This plate sits on top of a rocket engine and passes its thrust to a central aluminium post, 50 mm in diameter, that is permanently joined to it. Datum is the engine's axis.

Below is the engine's flat top, 108 mm across, with four M6 threads on a 45 mm radius, at 45° to the main axes. This top is a roof 8 mm thick over a round hollow, 66 mm across and centred on the axis, which liquid oxygen fills in a burn. Four small valves stand on the plate at a radius of 66 mm, on the main axes. Each has an M10 × 1 stud, 13 mm long, with a 5 mm lock nut under the valve so that it can be turned to its pipe.

Loads through the plate, with both steering actuators at their peak: 7.8 kN compression, or 4.6 kN pull, with 120 N m of bending about a main axis. The oxygen chills the plate toward −183 °C; heat is moderate. One a year.

The valve studs settle the thickness: 13 mm less a 5 mm lock nut leaves 8 mm of thread, so the plate is 8 mm thick and the studs end flush below.

The engine's top is hollow under the post, so compression bends plate and roof over the 8 mm from the post's edge to the hollow's wall. At its worst place the post's edge carries 7,800 / (π × 50) + 120,000 / (π × 25²) = 111 N/mm. That would bend the plate alone with about 83 MPa; plate and roof are equally thick and share it, at about 42 MPa each. Pull is the harder case. The worst-loaded M6 screws then take 4,600 / 4 + 120,000 / (4 × 31.8) = 2.1 kN, at 20 mm from the post's edge. Spread over some 60 mm of plate width, that bends it with about 65 MPa, which welded 6061 can bear.

A disc of 150 mm diameter leaves 4 mm of metal outside the M10 × 1 holes. These holes lie clear of the engine's top.

The blank is laser-cut; the M6 clearance holes are 6.6 mm, and the valve holes are drilled and tapped. 6061 is chosen so that the post can be welded on; it also stays tough in the oxygen's cold.

CAD program (CadQuery, mm):

```python
"""Engine plate."""

import math
import cadquery as cq


def sind(angle):
    return math.sin(math.radians(angle))


def cosd(angle):
    return math.cos(math.radians(angle))


QUARTERS = (0, 90, 180, 270)
CLEAR = {3: 3.4, 4: 4.5, 5: 5.5, 6: 6.6, 8: 9, 10: 10.2}
PURGE_AZIMUTH = 180
PLATE_BOLT_R = 45
ENGINE_PLATE_D = 150
ENGINE_PLATE_T = 8
SOLENOID_R = 60


def polar(radius, azimuth, z=0):
    return cq.Vector(radius * sind(azimuth), -radius * cosd(azimuth), z)


PLATE_SCREWS = [polar(PLATE_BOLT_R, azimuth + 45) for azimuth in QUARTERS]
ENGINE_VALVES = {0: ("Igniter valve", "igniter fuel"), 270: ("Igniter valve", "igniter oxygen"), PURGE_AZIMUTH: ("Purge valve", "oxygen purge"), 90: ("Purge valve", "fuel purge")}

plate = (
    cq.Workplane("XY")
    .circle(ENGINE_PLATE_D / 2)
    .extrude(ENGINE_PLATE_T)
    .faces(">Z")
    .workplane(origin=(0, 0, ENGINE_PLATE_T))
    .pushPoints(PLATE_SCREWS)
    .hole(CLEAR[6])
    .faces(">Z")
    .workplane(origin=(0, 0, ENGINE_PLATE_T))
    .pushPoints([polar(SOLENOID_R + 6, azimuth) for azimuth in ENGINE_VALVES])
    .hole(10)
)

result = plate
```
